A palm-sized quadcopter holds its front left motor in this part, the upper half of a hollow arm. Origin on the motor's axis at floor level; x to the tail, y toward the body, z up.

- Motor: can 7 x 20 mm, pushed in from below, upper face at z = 35.1 with a 2.5 mm nose. It pulls up with 0.25 N and twists with up to 2.6 mN m.
- The propeller's hub turns from z = 36.2 up.
- Body: a notch at x = 2.4 to 11.2 with its top at z = 28. A post, 3.0 mm thick at that height, comes down at (6.8, 16.9) and places the arm.
- Lower half: joins at z = 24.5, dropping to 22 between y = 12 and 13. Two clips, 4.4 wide, rise to z = 29.5, 4.55 mm from the motor's axis on a line from tail-outside to nose-inside at 45 degrees. Their windows are 1.8 wide, upper edge z = 28.3.
- Two 0.8 mm leads run inside.
- 200,000 a year; every gram counts.

Thrust pulls the motor upward, so the pod stops it there: a lip with a 5.6 mm opening lies over the can's face and clears the nose. The pod ends at z = 36, 0.2 mm under the hub.

I mould the arm in ABS; the beam's walls are 1.05 mm thick. A moulded bore needs draft, and a drafted bore grips only at one end. So the bore is 6.95 mm over the last 2.8 mm and opens to 7.1 below, while four straight ribs at 6.9 mm hold the can along nearly the whole bore. They crush a little and take up the variation between cans.

The beam is an open channel for the leads. At its root an eye with a 3.08 mm hole fits the post closely, and the walls reach down to z = 22 to meet the body's joint.

Two flats on the pod take the clips. A barb on each stands to 4.95 mm from the axis, with its top at z = 28.2, and fills the window with 0.1 mm of play.

The part in CadQuery (millimetres):

```python
"""Front left arm, about its motor's axis with z = 0 at floor level.

Its x runs along the clips' line, toward tail and outside: turn the part 45 degrees clockwise, seen from above, to bring x to the tail.
ARMS holds the right-hand arms, measured from the body's middle; the last lines mirror the front one.
"""

import math
import cadquery as cq

AXLE_Z = 22  # height of the body's joint
MOTOR_X, MOTOR_Y = 30.5, 29.6
WALL = 0.9
SMALL_WALL = 1.05  # the beam's walls and the eye's thickness
DRAFT = 1
POST_DRAFT = 0.6
SHUT_DRAFT = 3  # edges of windows and steps at which a mould shuts steel on steel
PLAY = 0.1  # behind each catch and beside each guide, as much as a moulding strays
ARM_LOW, ARM_SEAM, ARM_TOP, ARM_EDGE = 16, 24.5, 28, 0.7
ARMS = {"front": dict(pod=(-MOTOR_X, MOTOR_Y), eye=(-23.7, 12.7), clips=45,
                      outline=[(-19.3, 13.1), (-19.3, 18.5), (-22, 24.8), (-28.4, 31), (-33, 26.8), (-28.1, 17.5), (-28.1, 13.1)]),
        "rear": dict(pod=(MOTOR_X, MOTOR_Y), eye=(25.2, 11.6), clips=0,
                     outline=[(29.7, 12), (29.7, 15.6), (32.2, 19.5), (32.9, 28), (27.4, 30), (22.6, 23), (20.7, 18), (20.7, 12)])}
ARM_KNEE = 2.5
SEAM_STEP = (16.6, 17.6)  # distances from the body's middle between which the seam rises from the body's joint to the arm's
EYE_D, EYE_HOLE = 5.4, 3.08
POD_R = 4.95
POD_TOP = 36
POD_SHOULDER = 33.3
POD_NECK_R = 4.4
POD_MOUTH_R = 2.8
NOTCHES, NOTCH_W, NOTCH_DEPTH, NOTCH_Z = 12, 1, 0.4, 30
TAB_IN = 4.55
TAB_W = 4.4
TAB_TOP = 29.5
TAB_WINDOW = 1.8
TAB_CATCH = 28.2
TAB_BARB = 0.4
LIFT_MOTOR = (7, 20, 1, 5, 2.5)
MOTOR_FACE_Z = POD_TOP - WALL
CAN_GRIP, SEAT_L, CRUSH_RIBS, CRUSH_W, CRUSH_GRIP = 0.05, 2.8, 4, 0.8, 0.1


def lean(height, angle=DRAFT):
    """How far a drafted wall moves over a height."""
    return abs(height) * math.tan(math.radians(angle))


def inset(points, by):
    """An anticlockwise outline with every side moved inward."""
    moved = []
    for before, here, after in zip(points[-1:] + points[:-1], points, points[1:] + points[:1]):
        a, b = [cq.Vector(p[1] - q[1], q[0] - p[0]).normalized() for p, q in ((before, here), (here, after))]
        shift = (a + b) * (by / (1 + a.dot(b)))
        moved.append((here[0] + shift.x, here[1] + shift.y))
    return moved


def bar(plane, points, width):
    """A profile drawn on a plane and extruded evenly to both sides of it."""
    return plane.polyline(points).close().extrude(width / 2, both=True)


def turned(profile):
    return cq.Workplane("XZ").polyline(profile).close().revolve(360, (0, 0, 0), (0, 1, 0))


def around(shape, count, start=0):
    """Copies of a shape, spread evenly about the motor's axis."""
    return [shape.rotate((0, 0, 0), (0, 0, 1), start + 360 * i / count) for i in range(count)]


def in_pod(end, point):
    """A point of the plan, seen from the pod with x along its clips."""
    arm = ARMS[end]
    x, y = point[0] - arm["pod"][0], point[1] - arm["pod"][1]
    turn = math.radians(-arm["clips"])
    return x * math.cos(turn) - y * math.sin(turn), x * math.sin(turn) + y * math.cos(turn)


def arm_beam(end, to_z, depth, angle=DRAFT):
    """The beam from the seam to to_z, `depth` under its skin; its room runs out at the root."""
    outline, high = ARMS[end]["outline"], abs(to_z - ARM_SEAM)
    root_draft = SHUT_DRAFT if depth or to_z < ARM_SEAM else DRAFT
    levels = [(0, depth), (high - depth, depth + lean(high - depth, angle))] if depth else [(0, 0), (high - ARM_EDGE, lean(high - ARM_EDGE)), (high, ARM_EDGE * 0.7)]
    layers = []
    for rise, by in levels:
        points, root = inset(outline, by), outline[0][1] + (-1 if depth else 0) + math.copysign(lean(rise, root_draft), to_z - ARM_SEAM)
        points = [in_pod(end, p) for p in [(points[0][0], root), *points[1:-1], (points[-1][0], root)]]
        z = ARM_SEAM + math.copysign(rise, to_z - ARM_SEAM)
        knees = [cq.Vector(*p, z) for p in points[1:-1] if math.hypot(*p) > POD_R]
        layer = cq.Face.makeFromWires(cq.Wire.makePolygon([cq.Vector(*p, z) for p in points], close=True))
        corners = [min(layer.Vertices(), key=lambda v: (v.Center() - knee).Length) for knee in knees]
        layers.append(layer.fillet2D(ARM_KNEE, corners).outerWire())
    return cq.Workplane(obj=cq.Solid.makeLoft(layers, True))


def seam_step(end):
    """Near the root the arm's walls reach down to the body's joint, and the lower half's are that much lower."""
    x, (low, high) = ARMS[end]["eye"][0], SEAM_STEP
    step = bar(cq.Workplane("YZ", origin=(x, 0, 0)), [(0, AXLE_Z), (low, AXLE_Z), (high, ARM_SEAM), (0, ARM_SEAM)], 16)
    return step.rotate((0, 0, 0), (0, 0, 1), -ARMS[end]["clips"]).translate((*in_pod(end, (0, 0)), 0))


def upper_pod():
    pod = turned([(0, ARM_SEAM), (POD_R, ARM_SEAM), (POD_R - lean(POD_SHOULDER - ARM_SEAM, POST_DRAFT), POD_SHOULDER - 0.5), (POD_NECK_R + 0.05, POD_SHOULDER),
                  (POD_NECK_R, POD_TOP), (0, POD_TOP)])
    return pod.faces(">Z").edges().fillet(0.7)


def arm_top(end):
    eye = in_pod(end, ARMS[end]["eye"])
    seat, grip = (LIFT_MOTOR[0] - CAN_GRIP) / 2, (LIFT_MOTOR[0] - CRUSH_GRIP) / 2
    mouth = seat + lean(MOTOR_FACE_Z - SEAT_L - ARM_SEAM, POST_DRAFT)

    top = arm_beam(end, ARM_TOP, 0).cut(arm_beam(end, ARM_TOP, SMALL_WALL))
    root = arm_beam(end, ARM_LOW, 0).cut(arm_beam(end, ARM_LOW, SMALL_WALL, -DRAFT)).intersect(seam_step(end))
    top = top.union(root).union(upper_pod())

    top = top.union(cq.Workplane(origin=(*eye, ARM_TOP)).circle(EYE_D / 2).extrude(-SMALL_WALL))
    top = top.copyWorkplane(cq.Workplane(origin=(*eye, ARM_TOP))).cskHole(EYE_HOLE, EYE_HOLE + 2 * 0.25, 90, depth=1.5)

    top = top.cut(turned([(0, ARM_SEAM), (mouth + 0.2, ARM_SEAM), (mouth, ARM_SEAM + 0.5), (seat, MOTOR_FACE_Z - SEAT_L), (seat, MOTOR_FACE_Z), (POD_MOUTH_R, MOTOR_FACE_Z),
                          (POD_MOUTH_R, POD_TOP), (0, POD_TOP)]))

    # straight crush ribs that grip the can along the drafted bore
    rib = bar(cq.Workplane("XZ"), [(mouth + PLAY, ARM_SEAM + 0.3), (grip, ARM_SEAM + 1), (grip, MOTOR_FACE_Z), (mouth + PLAY, MOTOR_FACE_Z)], CRUSH_W)
    for each in around(rib, CRUSH_RIBS):
        top = top.union(each)

    notch_l, widening = NOTCH_DEPTH + 1, 2 * lean(POD_TOP - NOTCH_Z)
    notch = (
        cq.Workplane(origin=(POD_R - NOTCH_DEPTH + notch_l / 2, 0, NOTCH_Z))
        .rect(notch_l, NOTCH_W)
        .workplane(offset=POD_TOP - NOTCH_Z)
        .rect(notch_l + widening, NOTCH_W + widening)
        .loft(ruled=True)
    )
    for each in around(notch, NOTCHES, 180 / NOTCHES):
        top = top.cut(each)

    # flats and barbs for the lower half's clips
    flat = TAB_IN - 0.05
    room = cq.Workplane(origin=(flat, 0, ARM_SEAM)).box(POD_R + 1 - flat, TAB_W + 2 * PLAY, TAB_TOP + 0.2 - ARM_SEAM, centered=(False, True, False))
    barb = bar(cq.Workplane("XZ"), [(flat - PLAY, TAB_CATCH - 1.4), (flat, TAB_CATCH - 1.4), (TAB_IN + TAB_BARB, TAB_CATCH - 0.3), (TAB_IN + TAB_BARB, TAB_CATCH), (flat - PLAY, TAB_CATCH)], TAB_WINDOW - 2 * PLAY)
    for each in around(room, 2):
        top = top.cut(each)
    for each in around(barb, 2):
        top = top.union(each)
    return top


piece = arm_top("front")

result = piece.mirror("XZ")
```
